- Purpose: close the rear end of a robot's tubular elbow and guide a hose through its centre.
- Elbow end: flat machined ring, 140 mm outside, 88 mm opening, with six M4 threads on a 112 mm circle, the first at 30° from horizontal. Datum: the ring's centre.
- A gasket, 0.8 mm thick when closed, lies between.
- Hose: 27 mm outside, on the datum axis. It turns ±150° in a stock rubber grommet that snaps into a 32 mm hole in a 4 mm wall; the grommet's rim is 40 mm.
- A wire feeder stands 34 mm behind the ring. Screw heads must clear it.
- Load: up to 100 N along the hose when a cable is pushed through.
- The elbow is carried by the arm, so mass counts.
- Dust and splashes, IP54.
- Quantity: 300 a year.

This is a flat disc, so it is laser-cut, tumbled and painted, with no machining. The grommet's groove settles the thickness at 4 mm and the centre hole at 32 mm. In 6061 aluminium the disc weighs about 0.13 kg; in steel it would be nearly three times that, for a load that needs neither.

The diameter is 128 mm. That leaves 5.7 mm of metal outside each 4.5 mm screw hole, and keeps the edge 6 mm inside the elbow's 140 mm ring, so it does not stand proud of the casting. The disc overlaps the 88 mm opening by 20 mm all round, enough for the gasket and the screw circle.

With gasket, plate and 4 mm screw heads, the stack is under 9 mm deep in the 34 mm before the feeder.

The grommet has a 26 mm bore, so its rubber presses on the 27 mm hose by 0.5 mm all round and keeps out dust and splashes. A 27.2 mm bore would let the hose turn freely, but would leave 0.1 mm open all round and fall short of IP54. The grommet is greased with silicone at assembly so that the hose still turns.

The part in CadQuery (millimetres):

```python
"""Rear plate. The origin is the disc's centre on its gasket side, 0.8 behind the ring's centre; x is horizontal, and z points to the feeder."""

import cadquery as cq

CLEARANCE = {3: 3.4, 4: 4.5, 5: 5.5, 6: 6.6, 8: 9, 10: 11, 12: 13.5, 16: 18}

TORCH_GUIDE = (24, 27)
REAR_PLATE = (128, 4)
REAR_BOLTS = (6, 112, 30, 4)  # count, pitch circle diameter, start angle, thread
GROMMET = (TORCH_GUIDE[1] - 1, 32, 40, 4)  # the grommet's bore is 1 under the hose's outside, to seal on it

d, t = REAR_PLATE
n, pcd, start, m = REAR_BOLTS

result = (
    cq.Workplane("XY")
    .circle(d / 2)
    .circle(GROMMET[1] / 2)
    .extrude(t)
    .faces(">Z")
    .workplane(origin=(0, 0, t))
    .polarArray(pcd / 2, start, 360, n)
    .hole(CLEARANCE[m])
)
```
